A guard encloses a toothed ring and two pinions on the front of a drive housing, but it is wider than the housing. This part closes it from behind. Datum: turning axis and housing face; (across, up) in mm.

- Guard rim, inner corners: (±184, 445), (±445, 184), (±445, −357), (±275, −570); 3 mm sheet.
- The ring's fixed half seats on the housing inside 660 diameter. The turning half starts 10 mm out.
- Pinion shafts at (±112.6, −420.2), through 130 mm bores.
- A 30 mm grease brush at (0, −405.5).
- M8 guard screws pass at (±235, 362), (±200, −535), (±415, 60).
- The housing has M8 threads at (±150, 385) and (±300, −300).

No load beyond its own weight and a knock. Grease inside, spatter outside. 20 a year.

There are only 10 mm between the housing and the turning ring, so the part must be thin and flat. One sheet of 3 mm S235 leaves 7 mm clear. It is laser-cut, painted and needs no bends.

The outline follows the guard's corners, moved out by the rim's 3 mm, so the rim butts on the sheet all round. A 670 mm opening lets the ring seat directly on the housing, with 5 mm to spare all round. Paint and sheet therefore never come under the ring, where they would tilt it.

The pinion openings repeat the housing's 130 mm bores, and the brush gets a 34 mm hole. Four M8 screws hold the sheet on the housing. The two guard screws at ±415 mm lie outside the housing, so there they pull on this sheet alone. All screw holes are 9 mm.

CAD program (OpenSCAD, mm):

```openscad
// Guard back.

$fn = 96;

CLEAR_8 = 9;
LUBE_BRUSH = [30, 60];  // spreads grease on a ring's teeth; its bristles reach into them, and are drawn short of their tips
BRUSH_GAP = 0.5;
RING_MODULE = 6;
PINION_TEETH = 17;
HEAD_TEETH = 128;
STOCK_RING_RACE = 660;
HEAD_PINION_R = RING_MODULE * (HEAD_TEETH + PINION_TEETH) / 2;
WORK_BEARINGS = [15, -15];
HEAD_PINIONS = [for (a = WORK_BEARINGS) HEAD_PINION_R * [sin(a), -cos(a)]];
HEAD_BRUSH = [0, -RING_MODULE * (HEAD_TEETH + 2) / 2 - LUBE_BRUSH[0] / 2 - BRUSH_GAP];
GEARHEAD_PILOT = 130;
GUARD = [[184, 445], [445, 184], [445, -357], [275, -570], [-275, -570], [-445, -357], [-445, 184], [-184, 445]];
GUARD_T = 3;
GUARD_POSTS = [[235, 362], [200, -535]];
GUARD_EDGE_POST = [415, 60];
GUARD_SCREWS = [for (side = [-1, 1], p = GUARD_POSTS) [side * p[0], p[1]]];
GUARD_EDGE_SCREWS = [for (side = [-1, 1]) [side * GUARD_EDGE_POST[0], GUARD_EDGE_POST[1]]];
GUARD_BACK_SCREWS = [[-150, 385], [150, 385], [-300, -300], [300, -300]];

module holes(points, d) {
    for (p = points)
        translate(p) circle(d = d);
}

// Closes the guard where it stands out past the headstock
module guard_back() {
    rotate([90, 0, 90])
        linear_extrude(GUARD_T)
            difference() {
                offset(r = GUARD_T) polygon(GUARD);
                circle(d = STOCK_RING_RACE + 10, $fn = 360);
                holes(HEAD_PINIONS, GEARHEAD_PILOT);
                holes([HEAD_BRUSH], LUBE_BRUSH[0] + 4);
                holes(concat(GUARD_SCREWS, GUARD_EDGE_SCREWS, GUARD_BACK_SCREWS), CLEAR_8);
            }
}

guard_back();
```
